- This plate closes the opening round the hose connections at the back of a laboratory chiller and tells the user which is which.
- Datum: centre of the 96 × 168 mm opening in the rear panel; x to the right seen from inside the cabinet, z up, in mm.
- Rear panel: M4 nuts at x ±54.5, z ±86.
- Outlet port at (30, -20.5), return port at (-25, -20.5). Each has a 17 mm neck where it passes the plate and a hexagon 22 across corners further out. The plate goes on over the hexagons.
- Overflow tube, 9.5 mm, at (30, -69).
- Ports and tube are held by the tank. A hose can pull with 100 N; they may then move a little and must not bear on the plate.
- The mains inlet's frame starts at x -71.5; the cabinet ends at z 98.5.
- A 12 mm finger must not get through. Coolant drips and wiping are normal.
- Make 1,500 a year.

The plate has to fit closely enough to stop a finger, yet stay clear of connections that move under a hose's pull. Holes of 26 mm pass the 22 mm hexagons and leave 4.5 mm round the 17 mm necks. A 24 mm hole leaves 7.2 mm round the overflow tube. Both gaps are well under 12 mm.

It is a flat piece of 1.2 mm DC01, laser-cut and powder-coated. At 121 × 185 mm it overlaps the opening by 12.5 mm at the sides and 8.5 mm above and below, which hides the edge and gives room for the four 4.5 mm screw holes.

The flow symbols are cut through the sheet in the same laser run, so they can't be wiped off and need no printing. Outlet and return signs stand 35 mm above their ports; the overflow sign is beside its tube. Lines are 0.9 mm wide so that the coat doesn't fill them, and 1 mm bridges support the middles.

The model, in CadQuery:

```python
"""Port plate, drawn as seen from inside the cabinet: x to the right, y up (the brief's z), outer face on z = 0.

The brief's datum, the centre of the opening, lies at PLATE, not at the origin.
"""

import cadquery as cq

T = 1.2
CLEAR4 = 4.5
PLATE = (-4.5, 521.5)
PLATE_SIZE = (121, 185)
PLATE_SCREWS = [(PLATE[0] + u * 54.5, PLATE[1] + v * 86) for u in (-1, 1) for v in (-1, 1)]
PORT_X = (25.5, -29.5)
PORT_Z = 501
OVERFLOW_Z = 452.5
SYMBOL_Z = 536


def cutter(points):
    return cq.Workplane("XY").polyline(points).close().extrude(T)


slit = 0.9
arrow = [(-5.5, -1.3), (1.5, -1.3), (1.5, -3), (5.5, 0), (1.5, 3), (1.5, 1.3), (-5.5, 1.3)]
corner = [(0.5, 5.5), (0.5, 5.5 - slit), (5 - slit, 5.5 - slit), (5 - slit, 0.5), (5, 0.5), (5, 5.5)]
gate = [(-0.5, 5.5), (-5, 5.5), (-5, 2.8), (slit - 5, 2.8), (slit - 5, 5.5 - slit), (-0.5, 5.5 - slit)]
weir = [(0.5, 9), (0.5, 9 - slit), (8 - slit, 9 - slit), (8 - slit, slit), (4.4, slit), (4.4, 3.4), (5.9, 5.6), (5.1, 6.1),
        (4.4 - slit, 3.7), (4.4 - slit, -2.5), (4.4, -2.5), (4.4, 0), (8, 0), (8, 9)]
vessel = cutter(corner).union(cutter(gate)).mirror("XZ", union=True)
overflow = cutter(weir).mirror("YZ", union=True)

part = (
    cq.Workplane("XY")
    .moveTo(*PLATE)
    .rect(*PLATE_SIZE)
    .extrude(T)
    .edges("|Z")
    .fillet(4)
    .pushPoints(PLATE_SCREWS)
    .circle(CLEAR4 / 2)
    .cutBlind(T)
    .pushPoints([(x, PORT_Z) for x in PORT_X])
    .circle(26 / 2)
    .cutBlind(T)
    .pushPoints([(PORT_X[0], OVERFLOW_Z)])
    .circle(24 / 2)
    .cutBlind(T)
)

for x in PORT_X:
    part = part.cut(vessel.translate((x, SYMBOL_Z, 0)))
part = part.cut(overflow.translate((-10, OVERFLOW_Z, 0)))
for x, y, angle in [
    (PORT_X[0] - 4.6, SYMBOL_Z, 180),
    (PORT_X[1] - 3.8, SYMBOL_Z, 0),
    (-10, OVERFLOW_Z - 3, -90),
]:
    part = part.cut(cutter(arrow).rotate((0, 0, 0), (0, 0, 1), angle).translate((x, y, 0)))

result = part
```
